Two round sockets, for mains and pedal, sit one above the other on a sealer's rear wall, close to a corner where no spanner fits behind. Provide something inside the wall for their screws.

With the lower socket's axis as datum, the upper one is 37 mm above. Each socket has a 34 mm flange outside and a 19 mm tail that reaches 7 mm in from the wall's outer face. Three M3 screws hold it, on a 27 mm circle, one at the top. They are 10 mm long, and 3 mm of that is used up outside the wall. The wall is 2.28 mm thick.

A cord may be tugged with 100 N. Inside, 23 mm is free below the datum and 30 mm to each side. Indoors; 300 a year.

Six loose nuts in a corner would be slow to fit, so one tapped plate replaces them. Reaching both sockets, it can't turn while the screws are driven, and needs no fixing of its own.

It is 4.76 mm thick. With the wall that makes 7.04 mm, so the 10 mm screws end flush with its back and engage over nine pitches of M3. A 100 N tug shared by three such threads is light work for mild steel.

The outline is a slot 36 mm wide and 73 mm long, which leaves at least 3 mm of steel outside each thread and 5 mm free below. Two 19.4 mm holes clear the sockets' tails. Outline and large holes are laser cut. The small holes are drilled and tapped in a jig, to keep the threads clean, and the plate is zinc plated.

The model, in FreeCAD:

```python
"""Socket plate. Takes the screws of both sockets, where a spanner has no room; the origin is on the lower one's axis."""

import math
import FreeCAD as App
import Part
from FreeCAD import Vector

ROW_LOWER = 89
SOCKET_X = 122
SOCKETS_AT = [(SOCKET_X, 52), (SOCKET_X, ROW_LOWER)]  # mains below, pedal above
SOCKET_FLANGE = 34
SOCKET_HOLE = 19.4
SOCKET_PCD = 27
SOCKET_SCREW = 3
SOCKET_PITCH, SOCKET_PLATE_T = SOCKETS_AT[1][1] - SOCKETS_AT[0][1], 4.76  # their screws go into one plate inside
SOCKET_SCREW_ANGLES = (90, 210, 330)


def polar(r, angle):
    return r * math.cos(math.radians(angle)), r * math.sin(math.radians(angle))


SOCKET_SCREW_SPOTS = [polar(SOCKET_PCD / 2, a) for a in SOCKET_SCREW_ANGLES]


def bore(d, depth, x, y):
    return Part.makeCylinder(d / 2, depth, Vector(x, y, 0))


SOCKET_THREADS = [(x, y + k * SOCKET_PITCH) for k in (0, 1) for x, y in SOCKET_SCREW_SPOTS]

r = SOCKET_FLANGE / 2 + 1
outline = Part.Wire([
    Part.LineSegment(Vector(r, 0, 0), Vector(r, SOCKET_PITCH, 0)).toShape(),
    Part.Arc(Vector(r, SOCKET_PITCH, 0), Vector(0, SOCKET_PITCH + r, 0), Vector(-r, SOCKET_PITCH, 0)).toShape(),
    Part.LineSegment(Vector(-r, SOCKET_PITCH, 0), Vector(-r, 0, 0)).toShape(),
    Part.Arc(Vector(-r, 0, 0), Vector(0, -r, 0), Vector(r, 0, 0)).toShape(),
])
plate = Part.Face(outline).extrude(Vector(0, 0, SOCKET_PLATE_T))

holes = [bore(SOCKET_HOLE, SOCKET_PLATE_T, 0, y) for y in (0, SOCKET_PITCH)]
holes += [bore(SOCKET_SCREW, SOCKET_PLATE_T, x, y) for x, y in SOCKET_THREADS]

result = plate.cut(holes)
Part.show(result)
```
